- Catches a crimped contact pushed into a plastic connector housing from the rear, at any angle of roll, and never lets it back out.
- Datum: a step in the housing's bore. Behind it the polycarbonate bore is 8.2 mm across for 7 mm; ahead it is 7.8, narrowing to 7.7.
- The ring enters from the rear and must hold itself in that bore.
- Contact: collar 6.2 mm across and 2 long. Its back must be caught 6.05 ahead of the datum; on insertion it goes 0.3 further.
- Behind the collar the contact is 5.0 mm across, and solid where it meets the collar.
- Pull on the contact: up to 80 N. Mating pushes it rearward with 7 N.
- Damp air, −40 to +90 °C.
- Two per connector pair, so 4,000,000 a year.

Each insertion spreads the catch by about 0.65 mm, and it must spring back behind the collar. I use hard 301 stainless strip, 0.25 mm thick, stamped and curled into a split square band 2.5 mm long.

Each flat carries a tab 2.6 mm wide and 6 mm long, bent inward to 4.9 mm across. Behind the collar the tabs lie on the 5.0 mm barrel and work as struts. At 80 N each takes 20 N, while π²EI/L² gives about 175 N for buckling. Spreading strains a tab by 1.5 × 0.25 × 0.65 / 5.5² = 0.8% if the band stays rigid. That is near the limit even of hard strip, so the spring-back is to be tested.

Sixteen barbs, 0.6 mm wide, lean outward and back from the rear edge, so a pull drives them into the plastic. Two stand on each flat and two on each rounded corner of the band, all reaching 9.0 mm across. Their edges stay sharp. I estimate that eight would hold 80 to 95 N, but about 45 N at the loosest sizes, which misses the 80 N pull by 35 N. Sixteen hold 16 × 45 / 8 = 90 N there. First parts need a pull-out test.

The part in build123d (millimetres):

```python
"""Retaining ring. Four tabs lie on the crimp barrel and prop the collar; sixteen barbs bite the housing; drawn free."""

from math import pi, sin, tan
from build123d import *

RING_SEAT_R = 4.1
FLAT_MARGIN = 0.05
TAB_L = 6
# Each tongue is (path, width, places across the flat, then any degrees round the corner from the flat)
RING = dict(strip=0.25, r=RING_SEAT_R + 0.05, sides=4, width=2.6, band=2.5, gap=0.6, bend_r=1.0,
            tongues=[([(-0.5, 0), (-TAB_L, -0.9)], 2.6, [0]), ([(0.4, 0), (1.4, 0.72)], 0.6, [-1, 1]),
                     ([(0.82, 0), (1.4, 0.42)], 0.6, [], 22.5, 67.5)])


def cage_section(r, sides, width):
    """Width of a flat, outer radius of a corner, and the distance from the axis to a flat's outside."""
    flat = width + FLAT_MARGIN
    corner = r - flat / 2 / sin(pi / sides)
    return flat, corner, corner + flat / 2 / tan(pi / sides)


def spring_cage(strip, r, sides, width, band, gap, bend_r, tongues):
    """One flat lies lowest; the band is split beside the highest."""
    flat, corner, apothem = cage_section(r, sides, width)
    with BuildPart() as cage:
        with BuildSketch(Plane.YZ) as section:
            RegularPolygon(apothem, sides, major_radius=False, rotation=90 - 180 / sides)
            fillet(section.vertices(), corner)
            offset(amount=-strip, mode=Mode.SUBTRACT)
            Rectangle(2 * r, gap, rotation=90 - 180 / sides, align=(Align.MIN, Align.CENTER), mode=Mode.SUBTRACT)
        extrude(amount=band)
        for path, wide, places, *turns in tongues:
            edge = band if path[0][0] > 0 else 0
            with BuildPart(mode=Mode.PRIVATE) as tongue:
                with BuildSketch():
                    with BuildLine():
                        FilletPolyline([(edge + x, apothem - strip / 2 + out) for x, out in [(0, 0), *path]], radius=bend_r + strip / 2)
                    trace(line_width=strip)
                extrude(amount=wide / 2, both=True)
            spots = [Pos(0, 0, place) for place in places]
            # A corner's tongue is drawn flat, so its root sits 0.03 low to meet the curved band
            spots += [Pos(0, apothem - corner, flat / 2) * Rot(turn, 0, 0) * Pos(0, corner - apothem - 0.03, 0) for turn in turns]
            with Locations(*[Rot(i * 360 / sides - 90, 0, 0) * spot for i in range(sides) for spot in spots]):
                add(tongue.part)
    return cage.part


result = spring_cage(**RING)
```
